A 200 W motor drives a robot's elbow by belt, and whatever holds it must let it slide 2.5 mm each way along the belt to set the tension, then hold it against a belt pull of up to 134 N. The motor has a 60 mm square flange, 6 mm thick, with a 50 mm pilot and four 4.5 mm holes on a 70 mm circle, and it hangs through a 67 × 66 mm window with its mounting face level with the floor of a bay 102 mm long and 70 mm wide. From the middle of the window, the floor has M4 threads at ±39.5 mm along the belt and ±25 mm across; the belt runs 15 mm above the floor, and 50 robots are built a year.

The motor has to pass the window and still be carried by its rim, so it hangs under a flat plate that bridges the window. At 95 × 64 mm the plate rests on 14 mm of floor at each end, and with 5 mm of travel it needs 100 of the bay's 102 mm.

Four slots, 4.5 mm wide with centres 5 mm apart, give the travel. Washers under the M4 heads span them. Even at 4 kN per screw, friction holds 4 × 4,000 × 0.15 = 2,400 N, far above the belt's pull.

Steel 4 mm thick gives the motor's M4 screws one diameter of thread, so no nuts are needed where no spanner reaches. A 50.2 mm hole centres the pilot. Outline, hole and slots are laser-cut, the four threads are drilled and tapped, and the plate is zinc plated.

CAD program (build123d, mm):

```python
"""Motor plate 3. The motor slides along x with it to tension the belt"""

import math
from collections import namedtuple
from build123d import *

def polar(r, angle):
    return r * math.cos(math.radians(angle)), r * math.sin(math.radians(angle))


def bolt_circle(d, count, start=0):
    return [polar(d / 2, start + 360 * k / count) for k in range(count)]


def corners(u, v, at=(0, 0)):
    return [(at[0] + i * u, at[1] + j * v) for i, j in ((1, 1), (-1, 1), (-1, -1), (1, -1))]


CLEAR = {2.5: 2.9, 3: 3.4, 4: 4.5, 5: 5.5, 6: 6.6, 8: 9, 10: 12, 12: 14}  # clearance holes
Motor = namedtuple("Motor", "watts torque side length flange pilot pcd screw shaft reach brake cap flat grams")
MOTOR_200 = Motor(200, 0.64, 60, 95, 6, 50, 70, 4, 14, 25, 30, 22, 14, 1250)
TENSION = 5  # the motor plates slide so far in their slots
MOTOR_3_PLATE, MOTOR_3_SCREWS = (95, 64, 4), corners(39.5, 25)
ALONG_Z = Plane.XY
FLIP = Rot(180, 0, 0)
CUT = Mode.SUBTRACT


def rod(plane, d, start, end, points=((0, 0),), mode=Mode.ADD):
    """Round bosses along the plane's normal."""
    with Locations(*[plane.location * Pos(u, v, (start + end) / 2) for u, v in points]):
        Cylinder(d / 2, abs(end - start), mode=mode)


def bore(plane, d, mouth, floor, points=((0, 0),), lead=0):
    """Holes along the plane's normal, with a lead-in chamfer at the mouth."""
    rod(plane, d, mouth, floor, points, CUT)
    if lead:
        with Locations(*[plane.location * Pos(u, v, mouth) * (FLIP if floor < mouth else Pos()) for u, v in points]):
            Cone(d / 2 + lead, d / 2 - lead, 2 * lead, align=(Align.CENTER, Align.CENTER, Align.MIN), mode=CUT)


m = MOTOR_200
size = MOTOR_3_PLATE
slots = MOTOR_3_SCREWS

with BuildPart() as plate:
    with BuildSketch():
        RectangleRounded(*size[:2], 5)
        Circle(m.pilot / 2 + 0.1, mode=CUT)
        with Locations(*slots):
            SlotCenterToCenter(TENSION, CLEAR[m.screw], mode=CUT)
    extrude(amount=size[2])
    bore(ALONG_Z, m.screw, 0, size[2], bolt_circle(m.pcd, 4, 45))

result = plate.part
```
